- Bracket arm that holds a cable-chain tray beside a portal's bridge.
- Datum: the face of its bolted end plate, which is 160 x 110 and upright.
- The tray lies on top, level, from 268 to 708 mm out, and is welded down.
- A 60 mm square strut comes up at 45° and meets the underside 350 mm out.
- A 5 mm cap is welded over the tip; a 6 mm hole in it vents the arm.
- Load: 1.5 kN anywhere across the tray, from chain, hoses and tray.
- The chain drags back and forth with every trip, so there is some shaking along the tray.
- The bridge travels past a post whose face lies 1,100 mm out.
- Twelve are needed a year.

The arm needs a flat top for the tray, a flat underside for the strut, and some stiffness sideways against the dragging chain. A square hollow section gives all three, sawn square at both ends, in S355.

The size is 80 x 80 x 5. Its corner radius of 10 leaves a 60 mm flat, just the strut's width, so the strut stands wholly on flat steel. An 80 mm end also fits on the 110 mm end plate with room for a weld all round.

The length is 728, which carries the tray over its full width and leaves 20 mm beyond for the weld.

Stress is low: with 1.5 kN at the tray's outer edge, 358 mm past the strut, the moment is 0.54 kN m and the stress 16 MPa.

The model, in CadQuery:

```python
"""Outrigger, drawn along z about its middle: the end plate's face is at z = -364, and the tray lies on the +y side."""

import cadquery as cq

WEB_END = 3055
CAP_T = 10  # closes the end of the bridge's girder; the arm's own 5 mm cap is a separate part
OUTRIGGER = (80, 80, 5)
OUTRIGGER_TIP = 3820
BRACKET_PAD = (160, 110, 15)
BRACKET_PLATE = (160, 110, 12)
BRACKET_STACK = BRACKET_PAD[2] + BRACKET_PLATE[2]
OUTRIGGER_L = OUTRIGGER_TIP - WEB_END - CAP_T - BRACKET_STACK

size = OUTRIGGER
length = OUTRIGGER_L

w, h, wall = size
bore = cq.Workplane("XY").box(w - 2 * wall, h - 2 * wall, length).edges("|Z").fillet(wall)
result = cq.Workplane("XY").box(w, h, length).edges("|Z").fillet(2 * wall).cut(bore)
```
